A flat cabinet heater joins its heating cable to a supply lead at the right-hand end of its case. This part closes that end, in front and at the side. Datum: x from the case's left end, y from the back sheet's rear face, z from mid-height.

- Back tray: 1 mm sheet, ends at x = 696; long walls' inner faces z = ±139; lips' front y = 24
- Tray holes, 3.3 mm: lips x = 643, z = ±135; floor x = 689, z = 0, ±40, ±110
- Front cover: ends at x = 632.8, face y = 25
- Cable joint: reaches y = 20
- Lead grommet: 12 mm hole, 1 mm sheet, y = 13, z = 104
- M6 earth bolt: y = 13, z = 128
- Rating plate: 3.3 mm holes, x = 666, z = -34 and -120
- Terminal box: side at x = 712
- Lifting by that box: 12 N·m at the floor joint
- Salt air; earth path 0.1 ohm at most
- 1,000 a year

The part has to close two sides of the joint space and carry the lead, the earth bolt and the rating plate. One folded sheet does it: a front strip, an end wall and a foot. It also ties the floor joint, which takes the lifting moment, to the lips in front.

I use 1 mm 316 stainless, cut by laser and bent twice. It needs no paint that salt could creep under at the cut edges, and bare metal keeps the earth path short. The grommet's groove also fits 1 mm.

The strip starts at x = 633.2, which leaves a 0.4 mm gap to the front cover. It lies on the lips, so its inside face is 4 mm clear of the cable joint. The wall stands just past the tray, with its outer face at x = 698.

The foot is 14 mm wide and lies on the tray's floor. It stops at z = ±137, 2 mm short of each long wall, so it also clears the bends there.

CAD program (build123d, mm):

```python
"""Splice cover."""

from build123d import *

T = 1
HEIGHT, DEPTH, CASE_L = 280, 25, 698
HALF = HEIGHT / 2
SEAM_X = 633
SEAM_GAP = 0.4
FOOT_W, FOOT_Z = 14, HALF - 3 * T
RIVET_HOLE = 3.3
LIP_RIVET_Z, SEAM_RIVET = HALF - 5, 10
STRIP_RIVETS = [(SEAM_X + SEAM_RIVET, z) for z in (-LIP_RIVET_Z, LIP_RIVET_Z)]
LAP_X = 689
LAP_RIVETS = [(LAP_X, z) for z in (-110, -40, 0, 40, 110)]
LEAD_Z = 104
WALL_HOLE_Y = (DEPTH + T) / 2
GROMMET_HOLE = 12
EARTH_Z = 128
M6_HOLE = 6.4
TAG_X = 666
TAG_Z = -77
TAG_PITCH = 86
TAG_RIVETS = [(TAG_X, TAG_Z + s * TAG_PITCH / 2) for s in (-1, 1)]


def folded(plane, points, t):
    """The section of a folded sheet, from the corners of its middle line."""
    with BuildSketch(plane) as section:
        with BuildLine():
            FilletPolyline(*points, radius=1.5 * t)
        trace(line_width=t)
    return section.sketch


def rounds(plane, spots, d):
    """A pattern of round holes."""
    with BuildSketch(plane) as pattern:
        with Locations(*spots):
            Circle(d / 2)
    return pattern.sketch


x, y = CASE_L - T / 2, DEPTH - T / 2
section = [(SEAM_X + SEAM_GAP / 2, y), (x, y), (x, 1.5 * T), (CASE_L - FOOT_W, 1.5 * T)]
with BuildPart() as cover:
    extrude(folded(Plane.XY, section, T), amount=HALF, both=True)
    with Locations(*[(CASE_L, T, s * HALF) for s in (-1, 1)]):  # the foot fits between the long walls
        Box(2 * FOOT_W, 4 * T, 2 * (HALF - FOOT_Z), mode=Mode.SUBTRACT)
    extrude(rounds(Plane.XZ.offset(-DEPTH), STRIP_RIVETS + TAG_RIVETS, RIVET_HOLE), amount=T, mode=Mode.SUBTRACT)
    extrude(rounds(Plane.XZ.offset(-2 * T), LAP_RIVETS, RIVET_HOLE), amount=T, mode=Mode.SUBTRACT)
    wall = Plane.YZ.offset(CASE_L - T)
    extrude(rounds(wall, [(WALL_HOLE_Y, LEAD_Z)], GROMMET_HOLE), amount=T, mode=Mode.SUBTRACT)
    extrude(rounds(wall, [(WALL_HOLE_Y, EARTH_Z)], M6_HOLE), amount=T, mode=Mode.SUBTRACT)

result = cover.part
```
